On a tool unclamp cylinder, an M16 × 1.5 striker screws into the nose of a 40 mm ram, and a fitter sets its reach on the machine; we need 3,000 a year of the part that then locks it there, through a million pushes in coolant mist. The ram's nose has two M5 threads, 9 mm deep and 13.5 mm either side of the axis, for screws tightened to 5 N·m, whose heads are 8.5 mm wide and 5 mm high on 1.6 mm spring washers. At the shortest setting, 20.5 mm of striker is free between the nose and the striker's spanner head.

The lock must hold at any reach, so the ring carries the striker's own M16 × 1.5 thread. It is fitted 1.5 mm clear of the ram, and the two screws draw it toward the nose, which jams the striker's thread. If it touched the ram, the screws would clamp ring to ram and leave the striker loose.

Each screw pulls with 5 N·m / (0.2 × 0.005 m) = 5 kN. The pull loads the same thread flanks in the ram as the drawbar does, so a push doesn't slacken them.

The ring is turned and tapped from tempered 42CrMo4 bar and blackened. Its 36 mm diameter covers the screw heads, which reach 13.5 + 4.25 = 17.75 mm from the axis. At 6 mm thick it has four turns of thread. With gap, washers and heads it takes 14.1 mm of the 20.5 mm. The screw holes are 5.3 mm.

The model, in build123d:

```python
"""Backing ring. Threaded on the striker and clear of the ram: its two screws jam the striker's thread."""

from collections import namedtuple
from build123d import *

Thread = namedtuple("Thread", "d pitch core")
M16 = Thread(16, 1.5, 14.5)
EDGE = 0.5
M5_HOLE = 5.3
RING_D = 36
RING_T = 6
RING_SCREW_R = 13.5
RING_SCREWS = [(0, RING_SCREW_R), (0, -RING_SCREW_R)]
Z = Vector(0, 0, 1)


def boss(d, z0, z1, mode=Mode.ADD):
    with Locations((0, 0, (z0 + z1) / 2)):
        Cylinder(d / 2, abs(z1 - z0), mode=mode)


def bore(d, z0, z1):
    boss(d, z0, z1, Mode.SUBTRACT)


def rims(*circles):
    """The round edges about the axis at these (diameter, z)."""
    return [e for e in edges().filter_by(GeomType.CIRCLE) for d, z in circles
            if abs(e.radius - d / 2) < 0.001 and (e.arc_center - Z * z).length < 0.001]


with BuildPart() as ring:
    boss(RING_D, 0, RING_T)
    chamfer(rims((RING_D, 0)), EDGE)
    bore(M16.d, 0, RING_T)
    with Locations(*RING_SCREWS):
        bore(M5_HOLE, 0, RING_T)

result = ring.part
```
